Background: leads rise through the middle of a robot's turning joint. A fixed tube keeps them off the spinning parts and keeps grease away from them.

Datum: the underside of the fixed reducer flange, heights measured upward.

- The tube is fixed to that flange from below: Ø56 bore, 14 deep, and four M4 threads on Ø68. Grease must not pass here.
- A hollow shaft of 52 mm bore spins round the tube at 800 rpm.
- A lip seal for a 48 mm shaft sits from 122 to 129 and swings with the turret.
- A cable clamp begins at 137. It too swings with the turret, 165° each way, and so twists the leads.
- The leads form a bundle of Ø37. A grommet for a 40 mm hole protects them at the foot.
- 300 a year.

The lip seal sets the outside at Ø48 and the grommet sets the bore at 40. That leaves a 4 mm wall, with 2 mm of air to the spinning shaft. The seal needs a smooth, hard-wearing surface, so the tube is turned from C45 hollow bar rather than made from drawn tube. Turning alone doesn't give that surface: untreated C45 has about 200 HB, and the seal wants at least 45 HRC. The seal's track, from 120 to the chamfer at 132, is therefore induction-hardened to 45 HRC or more and then plunge-ground to Ra 0.2 to 0.8 µm. Ground right up to the chamfer, it leaves no ridge for the lip to cross. The order must ask for both, as the model's shape can't show them.

At the foot a Ø80 × 6 flange takes the four M4 screws. Above it two Ø55.96 lands centre the tube in the reducer. Between them is a groove, 3.5 wide with a Ø52 root, for a 2.5 mm O-ring. The Ø56 bore squeezes the ring to 2.0 mm, or by 20%, and so shuts the grease in.

The tube ends 135 mm up. That is 6 mm past the seal and 2 mm short of the clamp. The foot is chamfered outside by 0.5 mm. At the upper end that would be too little to lead the seal on: it would narrow the tube only to Ø47, and a seal for a 48 mm shaft wants Ø44.5 or less, or its lip may be cut or folded. The chamfer there is therefore 1.75 mm deep and 3 mm long, which narrows the tube to Ø44.5. It begins at 132, 3 mm past the seal.

The bore's lower edge is left sharp, as the grommet covers it. The leads twist beside the upper one and could chafe through on a sharp edge, so it is rounded to a radius of 1 mm.

The model, in FreeCAD:

```python
"""Cable tube."""

import math
import FreeCAD as App
import Part
from FreeCAD import Vector

LEAD_IN = 0.5
CLEAR = {3: 3.4, 4: 4.5, 5: 5.5, 6: 6.6, 8: 9, 10: 11, 12: 13.5, 16: 17.5}


def circle(pcd, count, start=0.0, about=(0, 0)):
    turns = [math.radians(start + 360 * k / count) for k in range(count)]
    return [(about[0] + pcd / 2 * math.cos(t), about[1] + pcd / 2 * math.sin(t)) for t in turns]


CARRIER_Z = 39
J1_MOTOR_Z = 168


def stepped(steps, bore=0, z=0, edge=LEAD_IN):
    """The section of a shaft of (diameter, length) steps from z upward, with both ends chamfered."""
    points = [(bore / 2, z), (steps[0][0] / 2 - edge, z)]
    for k, (d, length) in enumerate(steps):
        points += [(d / 2, z + edge * (k == 0)), (d / 2, z + length - edge * (k == len(steps) - 1))]
        z += length
    return points + [(steps[-1][0] / 2 - edge, z), (bore / 2, z)]


TUBE_D, TUBE_BORE, TUBE_FLANGE, TUBE_PILOT = 48, 40, (80, 6), 56
TUBE_RING = (52, 2.5)
SEAL_LEAD = (1.75, 3)  # depth and length of the upper chamfer, which leads the lip seal on
BORE_R = 1  # on the bore's upper edge, beside which the leads twist
# the seal's track, from 120 to 132, is induction-hardened to 45 HRC or more, then plunge-ground to Ra 0.2 to 0.8
CABLE_TUBE = [TUBE_FLANGE, (TUBE_PILOT - 0.04, 4), (TUBE_RING[0], 3.5), (TUBE_PILOT - 0.04, 3), (TUBE_D, J1_MOTOR_Z + 6 - CARRIER_Z - 10.5)]
bore = TUBE_BORE
z = -TUBE_FLANGE[1]
section = stepped(CABLE_TUBE, bore, z)
top = section[-1][1]
section[-3:] = [(TUBE_D / 2, top - SEAL_LEAD[1]), (TUBE_D / 2 - SEAL_LEAD[0], top), (bore / 2 + BORE_R, top)]
section = [(bore / 2, top - BORE_R)] + section

outline = Part.makePolygon([Vector(r, 0, h) for r, h in section])
bend = BORE_R * (1 - math.sqrt(0.5))
rounding = Part.Arc(
    Vector(bore / 2 + BORE_R, 0, top),
    Vector(bore / 2 + bend, 0, top - bend),
    Vector(bore / 2, 0, top - BORE_R),
).toShape()
face = Part.Face(Part.Wire(outline.Edges + [rounding]))
piece = face.revolve(Vector(0, 0, 0), Vector(0, 0, 1), 360)

TUBE_HOLES = [Part.makeCylinder(CLEAR[4] / 2, TUBE_FLANGE[1] + 1, Vector(x, y, z)) for x, y in circle(68, 4)]

result = piece.cut(TUBE_HOLES)
Part.show(result)
```
